The barrel of a small high-pressure pump screws down into a well in an iron base. A part between them seals the joint and also keeps the inlet valve's ball in its pocket. Positions are from the barrel's axis and the well's floor.

- Well: 16.5 mm across, flat floor.
- Barrel end: flat ring, 16 mm outside and 12 mm inside, screwed down hard.
- Oil at up to 76 MPa, in pulses.
- Inlet ball: 5 mm, 3 mm off the axis, its centre 3.5 mm below the floor when seated. It must be stopped after rising 1.5 mm.
- Outlet: a 3 mm hole in the floor, 2.9 mm off the axis, to be left fully open.
- The plunger stops 1 mm above the barrel's end face.
- 20,000 a year.

One flat ring can do both jobs if its hole is the right size. The outlet reaches 4.4 mm from the axis, so a 9 mm hole, when centred, just leaves it open. The ball reaches 5.5 mm, so the same edge overlaps it by 1 mm. The ball touches that edge when its centre is 2 mm below the floor, 1.5 mm above its seat.

Soft copper flows into the turning marks of both faces and holds pressures that would push rubber out. The outside is 16 mm, matching the barrel's end and dropping into the well with 0.5 mm of play. The washer is 1.5 mm thick, and the lip that stops the ball stands 1.5 mm into the barrel's bore. A compound die blanks hole and rim together from strip, and tumbling takes off the burr.

The model, in OpenSCAD:

```openscad
// Pump washer.

$fn = 96;

// it clears the delivery hole and keeps the inlet ball
washer_d = 16;
washer_hole = 9;
washer_t = 1.5;

linear_extrude(washer_t)
    difference() {
        circle(d = washer_d);
        circle(d = washer_hole);
    }
```
